The three contact arms of a breaker move together on one crossbar. This part ties one arm to it; we use 150,000 a year.

Origin is the bar's axis with the contacts closed, x toward the contacts, y toward the front. The bar is moulded polyester, 11 mm square, and is pushed in lengthwise. The arm's pin lies at (25, 0); it is 4 mm thick with one 3 mm end, which is riveted. The arm is 4 mm thick, with a link or washer of up to 1 mm at each side. Its spring, 6.2 mm outside, stands at x = 13.5 on a seat at y = -6.2 and pushes with 49 N. With the contacts open, the arm's heel rests at x = 33 on the same level.

Fixed parts leave room down to y = -9.9, and from x = 6 on down to y = -8.4. The bar turns 16.6° toward the front to open. Allow 10 N m between bar and carrier in a short circuit, an estimate still to be tested.

Pin, spring seat and heel rest belong to one small channel, so the carrier is folded from 1.5 mm DC01 sheet in a progressive die and zinc plated. Its flanks stand 6.6 mm apart. That takes the arm and two links, 4 + 2 x 1 = 6 mm, with 0.6 mm of play, and also guides the 6.2 mm spring. The web under them is the spring's seat, and runs to x = 34 so that the heel lands on it.

Each flank ends in a square eye. The eyes are pierced 0.2 mm larger than the bar, slide on, and are then swaged shut, because looseness here would reach the contacts enlarged. Together they bear on 3 mm of the bar: 3 x 10,000 N mm / (11² x 3 mm³) = 83 MPa at the corners, in compression. The web starts 1.6 mm beyond the eyes, so they stay flat.

The pin's holes are 4.1 and 3.1 mm. Its shoulder stops at the smaller one, and riveting cannot pinch the flanks together.

The part in CadQuery (millimetres):

```python
"""Carrier."""

import math

import cadquery as cq

BAR = 11
CARRIER_HALF = 3.3
CARRIER_Y = -7.7
EYE_WALL = 2.4
SHEET = 1.5
PIN_D = 4
TAIL_D = 3
PIN_PLAY = 0.1
CROSSBAR = (72, 17.5)
ARM_PIN = (97, 17.5)


def offset_of(point, origin):
    return point[0] - origin[0], point[1] - origin[1]


def outline(corners, z, thickness, radius=0.8):
    """Extrude a polygon with round corners; a third number is that corner's own radius."""
    plate = cq.Workplane("XY", origin=(0, 0, z)).polyline([c[:2] for c in corners]).close().extrude(thickness)
    for x, y, *own in corners:
        if r := own[0] if own else radius:
            plate = plate.edges(cq.selectors.NearestToPointSelector((x, y, z + thickness / 2))).fillet(r)
    return plate


def web(origin, rise, along, length, half, r):
    """Extrude the web of a sheet channel with its two bends; the flanks rise from it, half from the middle."""
    bend = r + SHEET
    flat = half - r
    s = math.sqrt(0.5)
    return (
        cq.Workplane(cq.Plane(origin, rise, along))
        .moveTo(bend, half + SHEET)
        .threePointArc((bend - bend * s, flat + bend * s), (0, flat))
        .lineTo(0, -flat)
        .threePointArc((bend - bend * s, -flat - bend * s), (bend, -half - SHEET))
        .lineTo(bend, -half)
        .threePointArc((bend - r * s, -flat - r * s), (SHEET, -flat))
        .lineTo(SHEET, flat)
        .threePointArc((bend - r * s, flat + r * s), (bend, half))
        .close()
        .extrude(length)
    )


def pin_holes(x, y, d, half):
    """Holes for a shouldered pin through a channel: the shank passes one flank, the thinner tail the other."""
    shank = cq.Workplane("XY", origin=(x, y, half)).circle((d + PIN_PLAY) / 2).extrude(SHEET)
    tail = cq.Workplane("XY", origin=(x, y, -half)).circle((d * TAIL_D / PIN_D + PIN_PLAY) / 2).extrude(-SHEET)
    return shank.add(tail)


crimped = True

x, y = offset_of(ARM_PIN, CROSSBAR)
root, eye = CARRIER_Y + SHEET + 0.8, BAR / 2 + EYE_WALL
start = eye + 1.6

carrier = outline(
    [(-eye, -eye, 3), (eye, -eye), (eye, root + 1.2, 0.7), (start, root + 1.2, 0.7), (start, root, 0), (x + 9, root, 0), (x + 9, 0, 2),
     (x + 3, y + 4.8, 3), (x - 3, y + 4.8, 3), (x - 7, 3, 3), (eye + 3, 3, 3), (eye - 1, eye, 3), (-eye, eye, 3)],
    CARRIER_HALF,
    SHEET,
)
hole = BAR if crimped else BAR + 0.2  # slides on, then is swaged shut on the bar
carrier = carrier.cut(cq.Workplane("XY", origin=(0, 0, CARRIER_HALF)).rect(hole, hole).extrude(SHEET))
if crimped:  # the punch's marks
    carrier = carrier.cut(
        cq.Workplane("XY", origin=(0, 0, CARRIER_HALF + SHEET))
        .polarArray(BAR / 2 + 1, 0, 360, 4)
        .rect(1, BAR / 2)
        .extrude(-0.3)
    )
carrier = carrier.union(carrier.mirror("XY"))
carrier = carrier.union(web((start, CARRIER_Y, 0), (0, 1, 0), (1, 0, 0), x + 9 - start, CARRIER_HALF, 0.8))
for pin_hole in pin_holes(x, y, PIN_D, CARRIER_HALF).vals():
    carrier = carrier.cut(cq.Workplane(obj=pin_hole))

result = carrier
```
